The pumps, oil cooler and battery of a slope mower stand under a hood. This is its right wall, which also carries the hood's top with two lamps.

Origin: the machine's middle plane, the hood's rear edge, the deck's top; x right, y forward, z up.

- Deck: 6.6 mm holes at x = 153; y = 63, 288 and 473; screws come from below.
- Hood top: it rests at z = 357 with holes at x = 118; y = 28 and 183. Its rear skirt has a hole at x = 107, z = 323. From y = 213 it slopes down to z = 270 at y = 508.
- No spanner reaches inside once the hood is closed.
- Hoses pass through: one of 48 mm at y = 133, z = 67, and two of 12 mm at y = 187, z = 110 and 155. These two end on 28 mm bosses of the oil tank, which reach in to x = 161.
- An oil tank begins at x = 175; a battery frame ends at x = 138.
- Rain and vibration. 40 a year.

One blank of 2 mm aluminium 5052-H32 gives the wall and all its flanges with four folds. It is laser-cut, folded at 4 mm inside radius and powder coated.

The wall stands at x = 168, 7 mm clear of the oil tank. At z = 225 it leans inward by 15°, to meet the narrower top at x = 133. The foot and top flanges are 26 mm wide. The foot flange ends at x = 142, 4 mm short of the battery frame.

The screws come from outside, so the threads must stay in the sheet. Six holes of 8.75 mm take press-in M6 nuts: three in the foot, two in the top flange and one in a rear tab.

A window of 170 × 170 mm with 15 mm corners passes all three hoses and both bosses, and leaves room for a rubber edge.

CAD program (CadQuery, mm):

```python
"""Right hood side.

The origin lies on the floor under the middle of the mower's axle: the hood's rear edge is at y = -83, and the deck's top at z = 505.
"""

from math import atan2, hypot, pi, sqrt, tan
import cadquery as cq

CLINCH = {5: (6.4, 8.7, 2), 6: (8.75, 11, 4)}  # self-clinching nuts: hole, body, height
DECK_Z = 505
HOOD_X, HOOD_TOP_X, HOOD_KNEE_Z, HOOD_Z, HOOD_T = 168, 133, 730, 862, 2
HOOD_Y, HOOD_BROW_Y, HOOD_NOSE_Z, HOOD_FLANGE = (-83, 425), 130, 775, 26
HOOD_FOOT_SCREWS, HOOD_TOP_SCREWS = (-20, 205, 390), (-55, 100)
HOOD_REAR_SCREW = (107, 828)
HOOD_FLARE = (HOOD_X - HOOD_TOP_X) / (HOOD_Z - HOOD_KNEE_Z)
HOOD_WINDOW = (95, 625, 170, 170)  # middle and size; hoses to the valves on the left, to the oil tank on the right

(y0, y1), x, top, t = HOOD_Y, HOOD_X, HOOD_TOP_X, HOOD_T
inner, outer = 2 * t, 3 * t  # bend radii
flared = lambda z: HOOD_TOP_X + HOOD_FLARE * (HOOD_Z - z)
tab, level = HOOD_REAR_SCREW[0] - 11, HOOD_REAR_SCREW[1]

# The flared panel's slope, and the set-back of its bends per unit of radius
run, rise = x - top, HOOD_Z - HOOD_KNEE_Z
slant = hypot(run, rise)
knee = tan(atan2(run, rise) / 2)
crest = tan((pi / 2 - atan2(run, rise)) / 2)

# Folded section, along the whole hood
outside = [(x, DECK_Z), (x, HOOD_KNEE_Z), (top, HOOD_Z)]
inside = [(top - t * crest, HOOD_Z - t), (x - t, HOOD_KNEE_Z - t * knee), (x - t, DECK_Z + t)]
body = (
    cq.Workplane("XZ", origin=(0, y1, 0))
    .polyline(
        [(x - HOOD_FLANGE, DECK_Z), *outside, (top - HOOD_FLANGE, HOOD_Z),
         (top - HOOD_FLANGE, HOOD_Z - t), *inside, (x - HOOD_FLANGE, DECK_Z + t)]
    )
    .close()
    .extrude(y1 - y0)
)
for corners, radius in ((outside, outer), (inside, inner)):
    for u, v in corners:
        body = body.edges(cq.selectors.NearestToPointSelector((u, (y0 + y1) / 2, v))).fillet(radius)

# Rear edge: cut back at the foot, and above the knee
body = body.cut(
    cq.Workplane("YZ")
    .polyline([(y0, DECK_Z), (y0 + 35, DECK_Z), (y0 + 35, HOOD_KNEE_Z - 45), (y0, HOOD_KNEE_Z - 20)])
    .close()
    .extrude(200)
)
body = body.cut(
    cq.Workplane("YZ")
    .polyline([(y0, HOOD_KNEE_Z - outer * knee), (y0 + 6, HOOD_KNEE_Z - outer * knee), (y0 + 6, HOOD_Z), (y0, HOOD_Z)])
    .close()
    .extrude(200)
)

# Nose: sloping from the brow, square to the flared panel
nose = slant * (HOOD_NOSE_Z - 2 - HOOD_KNEE_Z) / rise
bend = slant - outer * crest
brow = HOOD_BROW_Y - 6
brow_bend = brow + (y1 - brow) * (slant - bend) / (slant - nose)
body = body.cut(
    cq.Workplane(cq.Plane(origin=(x, 0, HOOD_KNEE_Z), xDir=(0, 1, 0), normal=(rise, 0, run)))
    .polyline([(y1, nose), (brow_bend, bend), (HOOD_BROW_Y - 12, bend), (HOOD_BROW_Y - 12, slant + 20), (y1, slant + 20)])
    .close()
    .extrude(30, both=True)
)

# Corners of the foot and top flanges
body = body.edges("|Z").filter(lambda e: e.Center().x < x - HOOD_FLANGE + 1).fillet(4)

# Rear flange, bent from the flared panel
inward = cq.Vector(-rise, 0, -run).normalized()


def set_back(corner, beside):
    way = beside - corner
    return corner + way * (outer / way.dot(inward))


low = set_back(cq.Vector(flared(level - 12), 0, level - 12), cq.Vector(tab, 0, level - 20))
high = set_back(cq.Vector(flared(level + 22), 0, level + 22), cq.Vector(tab, 0, level + 12))
low_out, high_out = low - inward * 10, high - inward * 10
outline = (
    cq.Workplane("XZ", origin=(0, y0 + 16, 0))
    .polyline(
        [(low_out.x, low_out.z), (high_out.x, high_out.z), (high.x, high.z),
         (tab, level + 12), (tab, level - 20), (low.x, low.z)]
    )
    .close()
    .extrude(26)
    .edges("|Y").edges("<X").fillet(4)
)
c = sqrt(0.5)
flange = (
    cq.Workplane(cq.Plane(origin=(top, y0 + outer, HOOD_Z), xDir=inward.toTuple(), normal=(run, 0, -rise)))
    .moveTo(0, 0)
    .threePointArc((outer - outer * c, -outer * c), (outer, -outer))
    .lineTo(70, -outer)
    .lineTo(70, -inner)
    .lineTo(outer, -inner)
    .threePointArc((outer - inner * c, -inner * c), (t, 0))
    .close()
    .extrude(70)
    .intersect(outline)
)
body = body.union(flange)

# Holes for the clinch nuts
d = CLINCH[6][0]
body = body.cut(
    cq.Workplane("XZ", origin=(0, y0 + t, 0)).center(*HOOD_REAR_SCREW).circle(d / 2).extrude(t)
)
body = body.cut(
    cq.Workplane("XY", origin=(0, 0, DECK_Z))
    .pushPoints([(x - 15, y) for y in HOOD_FOOT_SCREWS])
    .circle(d / 2)
    .extrude(t)
)
body = body.cut(
    cq.Workplane("XY", origin=(0, 0, HOOD_Z - t))
    .pushPoints([(top - 15, y) for y in HOOD_TOP_SCREWS])
    .circle(d / 2)
    .extrude(t)
)

# Window
y, z, w, h = HOOD_WINDOW
body = body.cut(
    cq.Workplane("YZ", origin=(x - t, 0, 0)).center(y, z).rect(w, h).extrude(2 * t).edges("|X").fillet(15)
)

result = body
```
